- Three small air cylinders on a carriage each need a fixed point for their rear pivot. One lug design should serve all three.
- Datum: the pivot's axis. The carriage plate's face, flat steel, is 61 mm from it and parallel to it.
- The pivot is a shoulder screw with an M6 end. It screws into a round steel boss, 18 mm across and 9 mm long, which stands on the lug; the thread comes 2 mm out of the boss's far end.
- The cylinder's centre line is 17 mm from the face that carries the boss.
- Load: 188 N either way, roughly parallel to the carriage plate and square to the pivot.
- Number: 450 a year. Warm and damp.

The force acts in the plane of a flat plate that stands on edge to it, so plain laser-cut S235, 6 mm thick, is stiff the right way. Each lug is welded to the carriage by its wide end.

At that root the width is 28 mm. The moment is 188 N × 61 mm = 11.5 N m on 6 × 28² / 6 = 784 mm³, so 15 MPa. The cylinder also sits 20 mm off the plate's middle and twists it with 3.8 N m; that adds a shear of roughly 13 to 18 MPa, still small.

The lug narrows toward the pivot and ends in a rounded nose 10 mm beyond it, just wide enough for the 18 mm boss, but not for a weld all round it: only 1 mm is left at the tip and 1.5 mm at each side. So the boss gets a 3 mm fillet on the third of its rim that faces the carriage, where there is room. Those 19 mm of weld take the cylinder's 188 N × 17 mm = 3.2 N m at under 30 MPa. The hole is 6.6 mm and plain: the boss holds the thread, and the last 2 mm of the screw only need to pass. The outline is symmetrical, so a bare lug cannot be welded in the wrong way round. With its boss on it can, so the boss is welded on last, on the cylinder's side.

The part in build123d (millimetres):

```python
"""Expander lug."""

import math
from functools import cache
from build123d import *

def both(size, middle=0):
    return (middle - size, middle + size)


CLEAR = {3: 3.4, 4: 4.5, 5: 5.5, 6: 6.6, 8: 9, 10: 11}  # ISO 273
CARRIAGE_Y = 613
CARRIAGE_T = 6
EXPANDER_ANCHOR = (119, 680)
CUT = Mode.SUBTRACT
UP = (0, 0, 1)
RIGHT = (1, 0, 0)
REAR = (0, 1, 0)
AXES = {"x": RIGHT, "y": REAR, "z": UP}


def spot(axis, point, level):
    """A point of a sketch that is seen along `axis`, in space."""
    a, b = point[:2]
    return {"x": (level, a, b), "y": (a, level, b), "z": (a, b, level)}[axis]


def rounded_path(points, radii, closed=False):
    """Lines through the points, with an arc of its radius at each corner."""
    points, corners = [Vector(p) for p in points], []
    for k, (corner, radius) in enumerate(zip(points, radii)):
        if not radius:
            corners.append((corner, None, corner))
            continue
        back, on = (points[k - 1] - corner).normalized(), (points[(k + 1) % len(points)] - corner).normalized()
        half = math.radians(back.get_angle(on)) / 2
        middle = corner + (back + on).normalized() * (radius / math.sin(half) - radius)
        corners.append((corner + back * (radius / math.tan(half)), middle, corner + on * (radius / math.tan(half))))
    edges = []
    for k, (start, middle, end) in enumerate(corners):
        if middle is not None:
            edges.append(Edge.make_three_point_arc(start, middle, end))
        following = corners[(k + 1) % len(corners)][0]
        if (closed or k < len(corners) - 1) and (following - end).length > 1e-5:
            edges.append(Edge.make_line(end, following))
    return Wire(edges)


def sketch(outline, axis="y", level=0):
    """A face from its corners: (a, b) or (a, b, radius)."""
    return Face(rounded_path([spot(axis, p, level) for p in outline], [p[2] if len(p) > 2 else 0 for p in outline], closed=True))


def prism(outline, axis, span, mode=Mode.ADD):
    extrude(sketch(outline, axis, min(span)), abs(span[1] - span[0]), dir=AXES[axis], mode=mode)


def flat(thickness, outline):
    """A plate that lies evenly about y = 0, so that it serves on either side of the machine."""
    prism(outline, "y", both(thickness / 2))


def rounds(d, points, axis, span, mode=Mode.ADD):
    with Locations(*(Plane(spot(axis, p, sum(span) / 2), z_dir=AXES[axis]).location for p in points)):
        Cylinder(d / 2, abs(span[1] - span[0]), mode=mode)


def holes(d, points, axis="y", span=both(2000)):
    rounds(d, points, axis, span, CUT)


@cache
def make_expander_lug():
    reach = EXPANDER_ANCHOR[1] - CARRIAGE_Y - CARRIAGE_T
    with BuildPart() as lug:
        flat(6, [(-14, -reach), (14, -reach), (10, 10, 9), (-10, 10, 9)])
        holes(CLEAR[6], [(0, 0)])
    return lug.part


result = make_expander_lug()
```
